A skirt closes the lower front half of a mobile robot and comes off toward the nose for service. Datum: body centre, Y to the nose, X to the right as seen from the front, heights from the floor. The body's outline passes (±175, 460) with radius 150 and (±400, 360) with 4.5, and ends at Y 1. A sheet welded on at 203.5 carries the skirt. Under the floor plate, whose underside is at 24, 6 mm pins stand 4 proud at (±120, 442.25) and (±382.25, 112.5). A 25 mm push button sits in the nose at height 90. On the right cheek, 129 from the nose's corner and 120 high, comes a port panel of 186 x 76. Its open face is 170 x 46, and it has four M4 studs at 150 x 62. Ground clearance must stay at 18 or more. 150 a year.

The skirt hangs from the sheet on top, so below it only needs guiding. Three tabs turn inward under the floor plate with 0.8 mm of play. Their 7 mm holes are open toward the rear, and slip round the pins as the skirt is pushed home. The tabs' undersides are 21.7 above the floor, and the pins, at 20, still reach lower.

I use 1.5 mm DC01, laser cut, with the nose corners rolled and the rest bent on the brake. It welds to the top sheet without fuss and stands up to kicks.

The port panel needs a flat seat. The cheek is 246 long between corners, and the rolled nose takes about 32 of that. The panel starts 36 from the corner, so it just clears the curve. Its window is cut to 170 x 46, and the four 4 mm holes take clinch studs, so no screw heads show on the cheek. The button gets a 25.2 hole.

The model, in build123d:

```python
"""Front skirt. Y runs to the tail here, so the nose is at Y -460."""

import math
from types import SimpleNamespace as Sizes
from build123d import *

WIDTH, LENGTH = 800, 920
NOSE_X, SIDE_Y = 175, 360  # corners of the swept-back cheeks
NOSE_R, CORNER_R = 150, 4.5
SKIN = 1.5  # sheet thickness; also the tabs' inner bend radius
SEAM = 2  # between the front and rear halves
PLATE_Z = 24
SKIRT_TOP = 205
TAB_REACH, TAB_HOLE = 26, 17  # from the sheet's middle
TAB_PLAY = 0.8
START_Z = 90
START_HOLE = 25.2
PORT_ALONG, PORT_Z, PORT_WINDOW = 129, 120, (170, 46)  # along the right cheek from the nose's corner
PORT_STUDS = (150, 62)
DOWN = (Align.CENTER, Align.CENTER, Align.MAX)


def corners_of(dx, dy, x=0, y=0):
    return sorted({(x + i * dx / 2, y + j * dy / 2) for i in (-1, 1) for j in (-1, 1)})


def level(z):
    return Plane.XY.offset(z)


def outline(points, plane=Plane.XY):
    """A closed sketch through (x, y) or (x, y, corner radius); a list among the points is a smooth curve through its own."""
    runs = [p if isinstance(p, list) else [p] for p in points]
    with BuildSketch(plane) as sketch:
        with BuildLine():
            for run, following in zip(runs, runs[1:] + runs[:1]):
                if len(run) > 1:
                    (ThreePointArc if len(run) == 3 else Spline)(*[p[:2] for p in run])
                Line(run[-1][:2], following[0][:2])
        make_face()
        for x, y, radius in (p for run in runs for p in run if len(p) == 3):
            fillet(sketch.vertices().sort_by_distance((x, y, 0))[0], radius)
    return sketch.sketch


def holes(face, spots, d, depth):
    with Locations(face):
        with Locations(*spots):
            Cylinder(d / 2, depth, align=DOWN, mode=Mode.SUBTRACT)


def pads(face, spots, width, height, radius, amount, mode=Mode.ADD):
    """Rounded rectangles raised on a face, or sunk into it."""
    with BuildSketch(face) as sketch:
        with Locations(*spots):
            RectangleRounded(width, height, radius)
    return extrude(sketch.sketch, amount, mode=mode)


def pockets(face, spots, width, height, radius, depth):
    return pads(face, spots, width, height, radius, -depth, Mode.SUBTRACT)


def left_of(a, b):
    way = (Vector(*b[:2]) - Vector(*a[:2])).normalized()
    return Vector(-way.Y, way.X)


def inset(path, by):
    """A path of (x, y) and (x, y, bend radius), moved to its left."""
    moved = []
    for k, point in enumerate(path):
        before = left_of(*path[max(k - 1, 0):][:2])
        after = left_of(*path[min(k, len(path) - 2):][:2])
        at = Vector(*point[:2]) + (before + after) * (by / (1 + before.dot(after)))
        moved.append((at.X, at.Y, *(r - math.copysign(1, before.cross(after).Z) * by for r in point[2:])))
    return moved


def strip(middle, thickness, plane=Plane.XY):
    """The section of a bent sheet, from its middle line."""
    return outline(inset(middle, -thickness / 2) + inset(middle, thickness / 2)[::-1], plane)


def facet(path, k):
    """The outer face of a band's k-th flat: x along it from midway between its corners, y the height above the floor."""
    a, b = Vector(*path[k][:2]), Vector(*path[k + 1][:2])
    return Plane((a + b) / 2, x_dir=b - a, z_dir=-left_of(path[k], path[k + 1]))


def front_half(nose, side, nose_r):
    right = [(nose[0], -nose[1], nose_r), (side[0], -side[1], CORNER_R), (side[0], -SEAM / 2)]
    return [(-x, *rest) for x, *rest in right[::-1]] + right


PLAN = front_half((NOSE_X, LENGTH / 2), (WIDTH / 2, SIDE_Y), NOSE_R)
LEFT_SIDE, LEFT_CHEEK, NOSE, RIGHT_CHEEK, RIGHT_SIDE = range(5)
SKIRT = Sizes(path=PLAN, edge=-1, tab_z=PLATE_Z - TAB_PLAY - SKIN, far_z=SKIRT_TOP - SKIN, hole=7, forked=True,
              tabs=[(LEFT_SIDE, 160, (-68,)), (NOSE, 270, (-120, 120)), (RIGHT_SIDE, 160, (68,))])
NOSE_FACE = facet(PLAN, NOSE)
PORT_AT = (PORT_ALONG - math.dist(PLAN[3][:2], PLAN[4][:2]) / 2, PORT_Z)


def tab_holes(band):
    spots = [facet(band.path, k).from_local_coords((along, 0, -SKIN / 2 - TAB_HOLE)) for k, _, places in band.tabs for along in places]
    return [(p.X, p.Y) for p in spots]


def bent_band(band):
    edge_z, middle_z = band.tab_z - 2 * SKIN * band.edge, band.tab_z - SKIN / 2 * band.edge
    extrude(strip(inset(band.path, SKIN / 2), SKIN, level(edge_z)), band.far_z - edge_z, dir=(0, 0, 1))
    for k, width, _ in band.tabs:
        face = facet(band.path, k)
        across = Plane(face.origin - face.z_dir * SKIN / 2, x_dir=-face.z_dir, z_dir=face.x_dir)
        extrude(strip([(0, edge_z - band.edge), (0, middle_z, 1.5 * SKIN), (TAB_REACH, middle_z)], SKIN, across), width / 2, both=True)
    holes(level(middle_z + SKIN), tab_holes(band), band.hole, 2 * SKIN)
    if band.forked:
        with Locations(*[(x, y + TAB_REACH / 2, middle_z) for x, y in tab_holes(band)]):
            Box(band.hole, TAB_REACH, 2 * SKIN, mode=Mode.SUBTRACT)


cheek = facet(PLAN, RIGHT_CHEEK)
with BuildPart() as skirt:
    bent_band(SKIRT)
    holes(NOSE_FACE, [(0, START_Z)], START_HOLE, SKIN)
    pockets(cheek, [PORT_AT], *PORT_WINDOW, 3.5, SKIN)
    holes(cheek, corners_of(*PORT_STUDS, *PORT_AT), 4, SKIN)

result = skirt.part
```
